This bracket closes the shaft end of a 400 W servo motor, carries its front bearing and bolts it to a machine. Datum: centre of the mounting face, z into the motor, angles seen from the rear.

- Machine: 60 mm square face; pilot 50 h7, 3 mm high; four M5 screws on a 70 mm circle at 45°, heads on the motor's side, needing 10 mm round.
- Bearing: 35 × 11 mm, at z = 1.2 to 12.2; must slide. A shim ring (25 × 35) and wave washer, 2.2 mm high together, press on it with 60 N.
- Frame: 60 mm square, starts at z = 8; bore 55 mm, with a 1 mm O-ring in its mouth.
- Four M3 screws from the rear, on a 63.5 mm circle at 31.5° and every 90°; tips at z = 3.4.
- Potted winding from z = 11.2.
- Loads: 361 N across at z = 6.7; 4.46 N m; about 58 W of heat to the machine.
- Splashed; 90 °C.
- 100,000 a year.

Bearing load, heat flow and a shape with ribs and ears point to one aluminium piece. At 100,000 a year that is a die casting in A380. Pilot, spigot, bearing seat and faces are then turned, and the holes drilled and tapped.

The flange is 6 mm thick at its ears. Behind it the corners are cut back to a 5 mm radius round each mounting screw, which clears the heads.

The bearing's seat is 35.02 mm, so the outer ring can slide. It ends at z = -1 on a 2 mm lip, which carries the shim ring and the washer. The load presses on the seat with only about 361 / (35 × 9.5) = 1.1 MPa.

A spigot of 54.92 mm, 3 mm long, centres the frame and closes the O-ring's seat. It stops at z = 11, just short of the winding. Four pockets between 2 mm ribs keep the hub's wall near 3 mm, so the casting has no thick lump there. The M3 threads hold 4.6 mm of screw.

The part in CadQuery (millimetres):

```python
"""Front bracket. Die casting, origin on the mounting face."""

import math
import cadquery as cq

SQUARE = 60
CORNER_D = 80  # the flange's corners are blunted on this circle
CORNER_R = 3
PILOT_D, PILOT_H = 50, 3
BOLT_PCD, BOLT_HOLE, BOLT_MOUTH = 70, 5.5, 6.4
TIE_PCD, TIE_ANGLE = 63.5, 31.5
TIE_D, TIE_MOUTH = 3, 3.5
OPENING_D, OPENING_CHAMFER = 25, 0.5  # round the shaft; the front bearing shows through it
EAR = 6
FRAME_FRONT = 8
CHANNEL_R = 5  # corner channels pass the heads of M5 mounting screws
EDGE_R = 1.5
LEAD_IN = 0.3
CAST_DRAFT = 1.5
CORE_DRAFT = 3
SLIP = 0.08  # comes off a spigot's diameter
SPIGOT_H, SPIGOT_WALL = 3, 2.5
FRONT_BORE = 55
CAST_RIB = 2
CAST_R = 0.9
FRONT_BEARING = (15, 35, 11)
BEARING_PLAY = 0.02  # H7 seats
LIP, HUB_WALL, FRONT_WEB = 2, 3, 2.5
LIP_Z = LIP - PILOT_H


def section(*points):
    """Half a section, (radius, z), revolved about z."""
    return cq.Workplane("XZ").polyline(points).close().revolve()


def facing_front(z):
    """A sketch plane whose normal is -z."""
    return cq.Plane(origin=(0, 0, z), xDir=(1, 0, 0), normal=(0, 0, -1))


def body_outline():
    """The square of the body, with a channel down each corner."""
    pitch = 2 * (BOLT_PCD / 2 / math.sqrt(2) + CHANNEL_R)
    return (
        cq.Sketch()
        .rect(SQUARE, SQUARE)
        .rarray(pitch, pitch, 2, 2)
        .rect(4 * CHANNEL_R, 4 * CHANNEL_R, mode="s")
        .reset()
        .vertices("not (>X or <X or >Y or <Y)")
        .fillet(CHANNEL_R)
        .reset()
        .vertices(">X or <X or >Y or <Y")
        .fillet(EDGE_R)
        .reset()
    )


end = FRAME_FRONT + SPIGOT_H
pilot, spigot, seat = PILOT_D / 2, (FRONT_BORE - SLIP) / 2, (FRONT_BEARING[1] + BEARING_PLAY) / 2
hub, rim, opening = FRONT_BEARING[1] / 2 + HUB_WALL, FRONT_BORE / 2 - SPIGOT_WALL, OPENING_D / 2

flange = (
    cq.Sketch()
    .rect(SQUARE, SQUARE)
    .circle(CORNER_D / 2, mode="i")
    .vertices()
    .fillet(CORNER_R)
    .reset()
)
body = (
    cq.Workplane("XY", origin=(0, 0, EAR))
    .placeSketch(body_outline())
    .extrude(FRAME_FRONT - EAR, taper=CAST_DRAFT)
)
bracket = (
    cq.Workplane(facing_front(EAR))
    .placeSketch(flange)
    .extrude(EAR, taper=CAST_DRAFT)
    .union(body)
    .union(section((0, -PILOT_H), (pilot - LEAD_IN, -PILOT_H), (pilot, LEAD_IN - PILOT_H), (pilot, 0), (0, 0)))
    .union(section((0, FRAME_FRONT), (spigot, FRAME_FRONT), (spigot, end - LEAD_IN), (spigot - LEAD_IN, end), (0, end)))
)

# Four pockets between ribs round the bearing's hub
plan = (
    cq.Sketch()
    .circle(rim)
    .circle(hub, mode="s")
    .rect(3 * rim, CAST_RIB, angle=-TIE_ANGLE, mode="s")
    .rect(3 * rim, CAST_RIB, angle=90 - TIE_ANGLE, mode="s")
    .clean()
    .vertices()
    .fillet(2 * CAST_R)
    .reset()
)
pockets = (
    cq.Workplane(facing_front(end))
    .placeSketch(plan)
    .extrude(end - FRONT_WEB, taper=CORE_DRAFT)
    .faces("<Z")
    .edges()
    .fillet(CAST_R)
)
bracket = bracket.cut(pockets)

# Opening and bearing seat
bracket = bracket.cut(
    section((0, -PILOT_H), (opening + OPENING_CHAMFER, -PILOT_H), (opening, OPENING_CHAMFER - PILOT_H), (opening, LIP_Z),
            (seat, LIP_Z), (seat, end - LEAD_IN), (seat + LEAD_IN, end), (0, end))
)

result = (
    bracket.copyWorkplane(cq.Workplane(facing_front(0)))
    .polarArray(BOLT_PCD / 2, 45, 360, 4)
    .cskHole(BOLT_HOLE, BOLT_MOUTH, 90, depth=EAR)
    .polarArray(TIE_PCD / 2, -TIE_ANGLE, 360, 4)
    .cskHole(TIE_D, TIE_MOUTH, 90, depth=FRAME_FRONT)
)
```
